Behind a window in a robot's elbow run two toothed belts. Fitters slip them on and measure their tension through it; in service it must be shut against dust and fingers.

- Coordinates (y, z) from the forearm's axis, in the plane of the window's machined pad.
- Pad corners, rounded to 20 mm: (−316, −50), (−232, −50), (−196, −14), (−138, −14), (−138, 56), (−316, 56). The window lies 13 mm inside this edge all round.
- Threads M5, 11 mm deep: (−305, −39), (−241, −43), (−149, −3), (−149, 45), (−227, 49.5), (−305, 45).
- Nothing may stand out past the pad's edge.
- The elbow has no weight to spare: at most 200 g.
- No load but a hand's push.
- Yearly need: 400.

Weight settles the material. The pad's outline measures about 158 cm², so a 3 mm sheet weighs 130 g in aluminium and 370 g in steel. I take 6061-T6, laser-cut, tumbled and painted.

The cover follows the pad's outline exactly, with the same 20 mm corners. That uses the whole 13 mm rim as a sealing face and leaves no overhang to catch a sleeve or a cable. It is flat, with no folded edge, because the pad is flat and 3 mm is stiff enough for a hand's push.

Six 5.5 mm holes match the threads. The hole nearest to an edge has its centre 6.5 mm in, which leaves nearly 4 mm of metal outside it. Since the outline has a step on one side, the cover can't be put on the wrong way round.

The part in CadQuery (millimetres):

```python
"""Wing cover."""

import cadquery as cq

CLEAR = {3: 3.4, 4: 4.5, 5: 5.5, 6: 6.6, 8: 9, 10: 11, 12: 13.5, 16: 17.5, 20: 22, 24: 25}

WING_PAD = [(-316, -50), (-232, -50), (-196, -14), (-138, -14), (-138, 56), (-316, 56)]
WING_PAD_EDGE = 20
WING_COVER_SPOTS = [(-305, -39), (-241, -43), (-149, -3), (-149, 45), (-227, 49.5), (-305, 45)]
depth = 3

lid = (
    cq.Workplane("XY")
    .polyline(WING_PAD)
    .close()
    .extrude(depth)
    .edges("|Z")
    .fillet(WING_PAD_EDGE)
    .faces(">Z")
    .workplane(origin=(0, 0, depth))
    .pushPoints(WING_COVER_SPOTS)
    .hole(CLEAR[5])
)

result = lid
```
